- Front half of a toy's gearbox; a flat lid closes it. 200,000 a year.
- Datum: middle crank axis at x 0, z 0; depth runs forward from the lid joint.
- Three steel pins, 2 × 18 mm, carry loose gears, 18.7 mm across, at (0, −26.8), (9.5, −19.4) and (0, −12). The gears' front faces lie 16.5, 13.5 and 10.5 mm deep. The pins must stand unaided while the lid goes on.
- The middle crank's 2 mm shaft turns and ends 18 mm deep; its collar's front face is 15.4 mm deep.
- Leg cranks at (±16, 0) have 17 mm wheels and 6 mm stubs reaching 8 mm deep and thrust faces 0.2 mm deep.
- Motor at (0, −38.1): can 20.1 mm, 15.1 over flats, front face 8 mm deep; its shaft reaches 17.5 mm.
- The lid is 1.5 mm thick; three 2.2 × 6.5 mm tapping screws hold it, at (0, −50.6) and (±24, −16).
- A wrenched foot puts 150 N sideways on a stub's end.
- Room: 23 mm deep; 47 mm wide at 19 mm deep.

Every centre distance depends on this piece, so all bores and inner bosses stand in one half of the mould. ABS holds size well.

The walls are 1.5 mm and the box is 19 mm deep, with its front edges bevelled by 4 mm to suit the narrowing room. Each gear pin has a seat at least 4.3 mm deep. Its bottom 2.9 mm is straight with 0.02 mm interference; the rest tapers as a lead-in. For the foremost gear that depth does not fit inside the floor, so a small boss stands out in front.

The middle shaft runs in a 2.15 mm bore. The leg cranks' stubs run in bosses that end 0.4 mm deep, leaving 0.2 mm of end float; 150 N × 10 mm bends them to about 25 MPa.

Six ribs cradle the motor can and hold its pinion in mesh. Its shaft ends in a blind 3 mm pocket with 1 mm to spare. Three lugs take the lid's screws.

CAD program (build123d, mm):

```python
"""Gearbox case. The middle crank's axis lies at x 0, z 106 and the lid joint at y -8; forward is -y."""

import math
from build123d import *

def sin(degrees):
    return math.sin(math.radians(degrees))


def cos(degrees):
    return math.cos(math.radians(degrees))


def tan(degrees):
    return math.tan(math.radians(degrees))


THIN = 1.5  # walls
RIB = 1.2
DRAFT = 1
PIN_DRAFT = 0.6  # ribs, bosses and bores
GAP = 0.1  # under the end of the middle shaft
PLAY = 0.25  # on the diameter of a moulded running fit
LEFT, RIGHT = 1, -1
SIDES = (LEFT, RIGHT)
SMALL_L = 6.5
SMALL_PILOT = 1.8
SMALL_BOSS = 4.4
MODULE = 0.5
PINION_TEETH, SMALL_TEETH, WHEEL_TEETH, CRANK_TEETH = 9, 12, 36, 32
FACE = 2.5
LAYER = 3
SHAFT_D = 2
SHAFT_Y = -26
SHAFT_HOLE = 2.15
CRANK_Z, ZIGZAG = 106, 52
FIRST_PITCH, STAGE_PITCH, CRANK_X = MODULE * (PINION_TEETH + WHEEL_TEETH) / 2 + 0.05, MODULE * (SMALL_TEETH + WHEEL_TEETH) / 2, MODULE * CRANK_TEETH
GEAR_AT = [(0, CRANK_Z - STAGE_PITCH * (1 + 2 * cos(ZIGZAG))), (STAGE_PITCH * sin(ZIGZAG), CRANK_Z - STAGE_PITCH * (1 + cos(ZIGZAG))), (0, CRANK_Z - STAGE_PITCH)]
GEAR_Y = -24.5
CLUTCH_Y = -12.3
SHAFT_SEAT, SHAFT_GRIP, SHAFT_PRESS = 4.3, 2.9, 0.02  # a gear shaft in the case: least depth, pressed length, interference
SHAFT_FEET = [min(SHAFT_Y, GEAR_Y + k * LAYER - 0.2 - SHAFT_SEAT) for k in range(len(GEAR_AT))]
MOTOR_Y, MOTOR_Z = -16, GEAR_AT[0][1] - FIRST_PITCH
MOTOR_D = 20.1
MOTOR_FLATS = 15.1
MOTOR_SHAFT_L = 9.5
TIP_POCKET_D, TIP_ROOM = 3, 1  # in the case, round and beyond the tip of the motor's shaft
CRADLE = [(4.2, 22, -1.6, -0.4), (8.4, 22, 3.8, 5), (3.4, 4.6, -12, -6)]  # ribs round the can: from x, to x, from z, to z
CLUTCH_SPRING_L = 7.6
COLLAR_L = 1
CRANK_STUB_D = 6
CASE_FRONT, CASE_SEAM, CASE_BEVEL = -27, -8, 4
THRUST_Y, END_FLOAT = CASE_SEAM - 0.2, 0.2  # floor of a leg crank's pocket, which runs on a boss of the case
CASE = [(13.5, 57.9, 6.5), (21.5, 72, 12), (21.5, 93), (26.8, 99, 9), (26.8, 117.3, 9)]
CASE_SCREWS = [(0, 55.4), (24, 90)]
AXES = {"X": lambda u, v, t: (t, u, v), "Y": lambda u, v, t: (u, t, v), "Z": lambda u, v, t: (u, v, t)}


def both(corners):
    """A whole outline from its half at +x."""
    return [*corners, *((-c[0], *c[1:]) for c in reversed(corners) if c[0])]


def flipped(corners, side):
    return [(side * c[0], *c[1:]) for c in corners]


def oblong(u0, u1, v0, v1, r=0):
    return [(u0, v0, r), (u1, v0, r), (u1, v1, r), (u0, v1, r)]


def slot(u, v, wide, high):
    return oblong(u - wide / 2, u + wide / 2, v - high / 2, v + high / 2, min(wide, high) / 2)


def outline(corners, grow, place):
    """A closed wire through corners (u, v, radius), offset outward by grow."""
    points = [Vector(c[0], c[1]) for c in corners]
    turn = math.copysign(1, sum(p.cross(q).Z for p, q in zip(points, points[1:] + points[:1])))
    runs = []
    for i, p in enumerate(points):
        a, b = (p - points[i - 1]).normalized(), (points[(i + 1) % len(points)] - p).normalized()
        out_a, out_b, bend = Vector(a.Y, -a.X) * turn, Vector(b.Y, -b.X) * turn, a.cross(b).Z * turn
        tip = p + (out_a + out_b) * (grow / (1 + a.dot(b)))
        if len(corners[i]) > 2 and corners[i][2]:
            r = max(corners[i][2] + grow * math.copysign(1, bend), 0.1)
            leg = r * abs(bend) / (1 + a.dot(b))
            centre = tip - a * leg - out_a * math.copysign(r, bend)
            runs.append([tip - a * leg, centre + (tip - centre).normalized() * r, tip + b * leg])
        else:
            runs.append([tip])
    edges = []
    for run, following in zip(runs, runs[1:] + runs[:1]):
        if len(run) == 3:
            edges.append(Edge.make_three_point_arc(*(place(p.X, p.Y) for p in run)))
        if (following[0] - run[-1]).length > 1e-6:
            edges.append(Edge.make_line(place(run[-1].X, run[-1].Y), place(following[0].X, following[0].Y)))
    return Wire(edges)


def prism(corners, a, b, draft=PIN_DRAFT, grow=0, along="Y"):
    """An outline drawn at a and extruded to b, narrowing by its draft."""
    start = outline(corners, grow, lambda u, v: AXES[along](u, v, a))
    if not draft:
        return Solid.extrude(Face(start), AXES[along](0, 0, b - a))
    return Solid.make_loft([start, outline(corners, grow - abs(b - a) * tan(draft), lambda u, v: AXES[along](u, v, b))], ruled=True)


def peg(u, v, d, a, b, draft=PIN_DRAFT, along="Y"):
    """A round pin or hole of diameter d at a that narrows toward b by its draft."""
    plane = Plane(AXES[along](u, v, a), x_dir=AXES[along](cos(40), sin(40), 0), z_dir=AXES[along](0, 0, b - a))
    if not draft:
        return Solid.make_cylinder(d / 2, abs(b - a), plane)
    return Solid.make_cone(d / 2, d / 2 - abs(b - a) * tan(draft), abs(b - a), plane)


def pilot(u, v, d, a, b, along="Y"):
    """A cored hole with a lead-in at its mouth a."""
    way = math.copysign(1, b - a)
    return peg(u, v, d + 0.04, a, b, 0.5, along).fuse(peg(u, v, d + 1, a - way * 0.1, a + way * 0.7, 45, along))


def motor_outline(a, b, grow, draft=0):
    """The 130 can's section, from a to b."""
    return peg(0, MOTOR_Z, MOTOR_D + 2 * grow, a, b, draft) & prism(oblong(-15, 15, MOTOR_Z - MOTOR_FLATS / 2, MOTOR_Z + MOTOR_FLATS / 2), a, b, draft, grow)


COLLAR_Y = CLUTCH_Y - FACE - CLUTCH_SPRING_L

floor, knee, pocket = CASE_FRONT + THIN, CASE_FRONT + CASE_BEVEL, MOTOR_Y - MOTOR_SHAFT_L - TIP_ROOM
narrowed = (CASE_SEAM - knee) * tan(DRAFT)
shafts = [(*at, GEAR_Y + k * LAYER - 0.2) for k, at in enumerate(GEAR_AT)] + [(0, CRANK_Z, COLLAR_Y - COLLAR_L - 0.2)]
with BuildPart() as inside:
    add([prism(both(CASE), CASE_SEAM + 1, knee + 0.6, DRAFT, -THIN), prism(both(CASE), knee + 0.6, floor, 45, -THIN - (CASE_SEAM + 0.4 - knee) * tan(DRAFT))])
    add([peg(x, z, SMALL_BOSS, top, CASE_FRONT, -PIN_DRAFT) for x, z, top in shafts], mode=Mode.SUBTRACT)
    add([peg(side * CRANK_X, CRANK_Z, CRANK_STUB_D + 2.8, THRUST_Y - END_FLOAT, CASE_FRONT, -PIN_DRAFT) for side in SIDES], mode=Mode.SUBTRACT)
    # The can lies in a cradle of six ribs, which holds the pinion in mesh
    seat = [motor_outline(MOTOR_Y, CASE_SEAM, 0.05), motor_outline(CASE_SEAM - 1.9, CASE_SEAM - 2.6, 0.6, 45)]
    add([prism(flipped(oblong(x0, x1, MOTOR_Z + z0, MOTOR_Z + z1), side), CASE_SEAM - 2, CASE_FRONT, -PIN_DRAFT).cut(*seat) for x0, x1, z0, z1 in CRADLE for side in SIDES], mode=Mode.SUBTRACT)
with BuildPart() as case:
    add([prism(both(CASE), CASE_SEAM, knee, DRAFT), prism(both(CASE), knee, CASE_FRONT, 45, -narrowed)])
    lugs = [slot(x - math.copysign(2, x), z, 9, SMALL_BOSS + 0.6) if x else slot(x, z + 2, SMALL_BOSS + 0.6, 9) for x, z in both(CASE_SCREWS)]
    add([prism(lug, CASE_SEAM, CASE_SEAM - SMALL_L - 0.5, DRAFT) for lug in lugs])
    add(peg(*GEAR_AT[0], SMALL_BOSS + 0.2, floor, SHAFT_FEET[0] - RIB, DRAFT))
    add(peg(0, MOTOR_Z, TIP_POCKET_D + 2 * RIB, floor, pocket - RIB, DRAFT))
    add(inside.part, mode=Mode.SUBTRACT)
    for (x, z, top), foot in zip(shafts, SHAFT_FEET):  # a straight seat under a tapered mouth
        d, grip = SHAFT_D - SHAFT_PRESS, foot + SHAFT_GRIP
        add([peg(x, z, d, foot, grip, 0), peg(x, z, d, grip, top + 1, -PIN_DRAFT), peg(x, z, SHAFT_D + 0.9, top + 0.1, top - 0.5, 45)], mode=Mode.SUBTRACT)
    add([peg(0, CRANK_Z, SHAFT_HOLE, COLLAR_Y, SHAFT_Y - GAP, 0), peg(0, CRANK_Z, SHAFT_HOLE + 0.8, shafts[3][2] + 0.1, shafts[3][2] - 0.5, 45)], mode=Mode.SUBTRACT)
    add([pilot(side * CRANK_X, CRANK_Z, CRANK_STUB_D + PLAY + 0.05, THRUST_Y - END_FLOAT, floor) for side in SIDES], mode=Mode.SUBTRACT)
    add([pilot(x, z, SMALL_PILOT, CASE_SEAM, CASE_SEAM - SMALL_L + 0.7) for x, z in both(CASE_SCREWS)], mode=Mode.SUBTRACT)
    add(peg(0, MOTOR_Z, TIP_POCKET_D, floor, pocket), mode=Mode.SUBTRACT)  # the motor's shaft ends free in it

result = case.part
```
